The aluminium feet of a 2.9 kg walking robot slip on carpet and hard floors. Each needs a grip layer underneath.

- The foot's flat underside is 95 mm long and 63 mm wide. Datum: the point under the ankle, 45 mm from the rear edge and 26 mm from the inner edge.
- Six countersunk M2 screws end flush with it, with heads of 4.5 mm. Four are on a 16 mm circle about the datum, at 45°. Two are 39 mm ahead of it, 20.5 mm inward and 31.5 mm outward.
- The screws must stay reachable with the layer in place.
- The ankle's height above the floor is used in the gait software, so the layer should hardly compress under 85 N.
- Left and right feet are mirror images; ten pieces a year.

Rubber gives the grip, and a flat layer can be laser cut from sheet and glued on. I make it only 1 mm thick. Spread over the whole sole, 85 N is 85 / 5985 = 0.014 MPa, so a layer this thin barely changes the ankle's height.

It covers the full 95 × 63 mm, because grip at the edges matters most when the robot is about to tip. The corners are rounded to 3 mm, which leaves no sharp tip to peel.

Six 4.5 mm holes match the screw heads. A driver reaches every screw without the tread being pulled off.

Both faces of the sheet are alike, so the same cut piece is turned over for the other foot.

The part in CadQuery (millimetres):

```python
"""Tread."""

from math import cos, radians, sin
import cadquery as cq

BOLT_R = 8
HORN_HOLES = [(BOLT_R * cos(radians(a)), BOLT_R * sin(radians(a))) for a in range(0, 360, 45)]
HORN_SCREWS = HORN_HOLES[1::2]
SOLE_X, SOLE_Y, TREAD = (-45, 50), (-26, 37), 1
TOE = 20
TOE_FACE = 1
TOE_X = SOLE_X[1] - TOE_FACE - TOE / 2
TOE_Y = sum(SOLE_Y) / 2
TOE_SCREWS, SINK_D = (-26, 26), 4.5

sole_screws = HORN_SCREWS + [(TOE_X, TOE_Y + y) for y in TOE_SCREWS]

tread = (
    cq.Workplane("XY", origin=(SOLE_X[0], SOLE_Y[0], 0))
    .box(SOLE_X[1] - SOLE_X[0], SOLE_Y[1] - SOLE_Y[0], TREAD, centered=False)
    .edges("|Z")
    .fillet(3)
    .faces(">Z")
    .workplane(origin=(0, 0, 0))
    .pushPoints(sole_screws)
    .hole(SINK_D)
)

result = tread
```
